Piston for the air cylinder that raises a gripper's locating pin. Its shape also has to keep the pin from turning.

- Bore 30 x 48 mm with full round ends; 52 mm between the end stops, travel 40 mm.
- Rod above: 16 mm end, M8 thread in its middle; the screw comes from below. Its head, 13 mm across and 8 high, stays under the piston: the lower stop has a pocket for it, 17 x 35 mm and 9 deep.
- Guide tape 4 x 1.5 mm and a double-lip seal for a groove 3.3 wide and 4.5 deep, both measured from the bore.
- O-ring 8.5 x 1.5 to stop air leaking along the screw.
- 6 bar, about 750 N. Metal must not touch the bore.
- 100 a year.

The stops leave 52 - 40 = 12 mm for the thickness, and tape, seal and rod seat have to share it. I mill the piston from 6061, because its outline and both grooves are oval.

The body is 0.15 mm smaller than the bore all round, so only the tape and the seal touch. The tape's groove lies low, from 1.2 to 5.2 mm, and the seal's from 6.8 to 10.1 mm. A seat 16 mm across and 4 deep centres the rod from above. Where it passes the seal's groove, 2.5 mm of wall remains on the narrow side.

Under the rod's end a pocket 1.15 mm deep squeezes the O-ring round the screw. Below it 6.85 mm of solid web takes the screw's pull.

CAD program (OpenSCAD, mm):

```openscad
// Flat piston.

$fn = 96;

eps = 0.01;
LEAD = 0.5;  // lead-in chamfer of bores and spigots
PISTON_T = 12;
// start, width and depth of a piston's grooves
BAND_GROOVE = [1.2, 4, 1.5];
SEAL_GROOVE = [6.8, 3.3, 4.5];
OVAL = [30, 48];
PIN_STEM_D = 16;

// The pin cylinder's bore, grown all round.
module oval(grow) {
    hull()
        for (side = [-1, 1])
            translate([0, side * (OVAL[1] - OVAL[0]) / 2])
                circle(d = OVAL[0] + 2 * grow);
}

module groove(start, width, depth) {
    translate([0, 0, start])
        linear_extrude(width)
            difference() {
                oval(0);
                oval(-depth);
            }
}

// Stepped bore for the pin's stem, sunk from the top.
module stem_bore() {
    translate([0, 0, PISTON_T])
        rotate_extrude()
            polygon([
                [0, eps],
                [PIN_STEM_D / 2 + LEAD + eps, eps],
                [PIN_STEM_D / 2, -LEAD],
                [PIN_STEM_D / 2, -4],
                [11.8 / 2, -4],
                [11.8 / 2, -5.15],
                [8.2 / 2, -5.15],
                [8.2 / 2, -PISTON_T - eps],
                [0, -PISTON_T - eps]
            ]);
}

difference() {
    linear_extrude(PISTON_T) oval(-0.15);
    for (g = [BAND_GROOVE, SEAL_GROOVE])
        groove(g[0], g[1], g[2]);
    stem_bore();
}
```
